- Holds the top plate of a drone frame 30 mm above its main plate, beside the flight boards.
- Datum: the post's foot on the main plate, on its axis.
- Below, z = 0: phenolic plate with a 3.2 mm hole. An M3 screw enters 4.5 mm.
- Above, z = 30: a second phenolic plate. An M3 screw enters 6 mm.
- Screws are tightened to 0.6 N m, about 1,000 N of pull.
- In flight four posts share 50 N from the battery. Crashes add side knocks.
- Every gram counts; outdoor use.
- 20,000 a year.

Screw pull governs here, since the flight load is only 12.5 N a post. The ends are 6.5 mm across. After a 0.3 mm chamfer they bear on about 19 mm² of plate, so 1,000 N gives 52 MPa, which the laminate stands.

Aluminium 6061-T6 is light and holds an M3 thread, and a round part in this number belongs on a lathe. Each end is threaded 7 mm deep, enough for the longer screw with 1 mm to spare. The drill goes to 9 mm, leaving the middle solid.

Between the ends the post is waisted to 5 mm. The taper runs from 5 to 7 mm from each face and reaches the waist where the full thread stops, so the wall round the thread is never under 1 mm. The waist saves about 0.7 g a post. Both ends are alike, so it cannot be fitted upside down.

CAD program (build123d, mm):

```python
"""Centre post."""

import math
from build123d import *

M3 = 3
DECK_GAP = 30
POST_END_D, POST_WAIST_D, POST_END_L, POST_TAPER_L = 6.5, 5, 5, 2
POST_CHAMFER = 0.3
TAP_DRILL, THREAD_DEPTH, DRILL_DEPTH, DRILL_POINT = 2.5, 7, 9, 118
length = DECK_GAP
flank = [(POST_END_D / 2, POST_CHAMFER), (POST_END_D / 2, POST_END_L), (POST_WAIST_D / 2, POST_END_L + POST_TAPER_L)]

end_r = flank[0][0]
point = TAP_DRILL / 2 / math.tan(math.radians(DRILL_POINT / 2))
lower = [(0, DRILL_DEPTH + point), (TAP_DRILL / 2, DRILL_DEPTH), (TAP_DRILL / 2, THREAD_DEPTH), (M3 / 2, THREAD_DEPTH), (M3 / 2, 0),
         (end_r - POST_CHAMFER, 0), *flank]
with BuildPart() as part:
    with BuildSketch(Plane.XZ):
        Polygon(*lower, *[(r, length - z) for r, z in reversed(lower)], align=None)
    revolve(axis=Axis.Z)

result = part.part
```
